- Shields a 3.5 mm harness through the middle of a robot's wrist joint, and turns an encoder ring with the output.
- Datum: z along the joint's axis, in mm.
- Output flange: 10 bore from z 54 to 58, three M3 clearance holes on a 16 circle.
- A motor-driven cam ends at z 49. Its seal, 10 bore, rubs on the tube at z 46 to 49 at up to 3,000 rpm.
- The motor's hollow shaft, 11 bore, surrounds the tube.
- Encoder ring, 9 bore: its front face must stop at z −30.4.
- Bearing 689 (9 bore, 5 wide) at z −41.9 to −36.9.
- Load: seal friction only, but the ring must run true.
- 150 a year.

Between an 11 mm hollow shaft and the harness there is little room for a wall. C45 steel lets the tube be 10 mm outside with a 7 mm bore: 1.5 mm of wall, about 1 mm at the tail, and 0.5 mm of air to the spinning shaft.

It is turned from bar, drilled from both ends because it is 100 mm long, and ground outside. The grinding serves the seal, which rubs at π × 10 mm × 50/s = 1.6 m/s, and keeps the encoder ring true. Plain C45 would be too soft for the track: the bar has about 200 HB, and a seal's lip needs at least 45 HRC, some 420 HB, or it wears a groove and leaks. So the tube is induction hardened to 45 HRC or more from z 45 to 49. This goes right through the 1.5 mm wall, which bears only the seal's friction there, and can warp it a little, so it comes before the grinding.

A step down to 9 mm at z −30.4 stops the ring, so its height needs no setting. The same diameter runs on into the tail bearing.

At the front, a 22 mm collar, 4.5 thick, sits behind the output flange and carries three M3 threads. It stays 0.5 mm clear of the cam. Both mouths of the bore are eased for the harness.

The part in CadQuery (millimetres):

```python
"""Small cable tube."""

import cadquery as cq

BEARINGS = {"689": (9, 17, 5, 11.5)}  # bore, outside, width, inner ring
SLIP = 0.02
TIGHT = 0.01
PCB_T = 1.6

seat, flange, plate = 20.5, 3, 2.5
gear_l = 28
back = -11
tube_r, tube_bore = 5, 3.5
tail_bearing = "689"
collar_r, collar_bolt_r = 11, 8
ear_t = 3

STUD_LONG = 20
TAIL_HUB = 6.3
FLANGE_WEB = 4
TUBE_COLLAR = 4.5
READ_GAP = 0.6
CODE_T = 3

front_bearing = seat + flange
gear_back = front_bearing + plate
gear_face = gear_back + gear_l
dish = gear_face + FLANGE_WEB
reader = back - ear_t - STUD_LONG
tail, tube_end = reader + READ_GAP, reader - PCB_T - TAIL_HUB
tube_seat, tube_stop = BEARINGS[tail_bearing][0] / 2, tail + CODE_T

stock = 0

r, journal, nose = tube_r - TIGHT + stock, tube_seat - TIGHT + stock, tube_r - SLIP
collar_back = gear_face - TUBE_COLLAR

# The seal's track, z 45 to 49, is induction hardened to at least 45 HRC before the outside is ground
tube = (
    cq.Workplane("XZ")
    .moveTo(tube_bore + 0.4, tube_end)
    .lineTo(journal - 0.3, tube_end)
    .lineTo(journal, tube_end + 0.3)
    .lineTo(journal, tube_stop)
    .lineTo(r - 0.2, tube_stop)
    .lineTo(r, tube_stop + 0.2)
    .lineTo(r, collar_back)
    .lineTo(collar_r - 0.3, collar_back)
    .lineTo(collar_r, collar_back + 0.3)
    .lineTo(collar_r, gear_face - 0.3)
    .lineTo(collar_r - 0.3, gear_face)
    .lineTo(nose, gear_face)
    .lineTo(nose, dish - 0.3)
    .lineTo(nose - 0.3, dish)
    .lineTo(tube_bore + 1, dish)
    .tangentArcPoint((-1, -1))
    .lineTo(tube_bore, tube_end + 0.4)
    .tangentArcPoint((0.4, -0.4))
    .close()
    .revolve(360, (0, 0), (0, 1))
)

collar_screws = (
    cq.Workplane("XY", origin=(0, 0, gear_face))
    .polarArray(collar_bolt_r, 60, 360, 3)
    .circle(3 / 2)
    .extrude(-TUBE_COLLAR)
)

result = tube.cut(collar_screws)
```
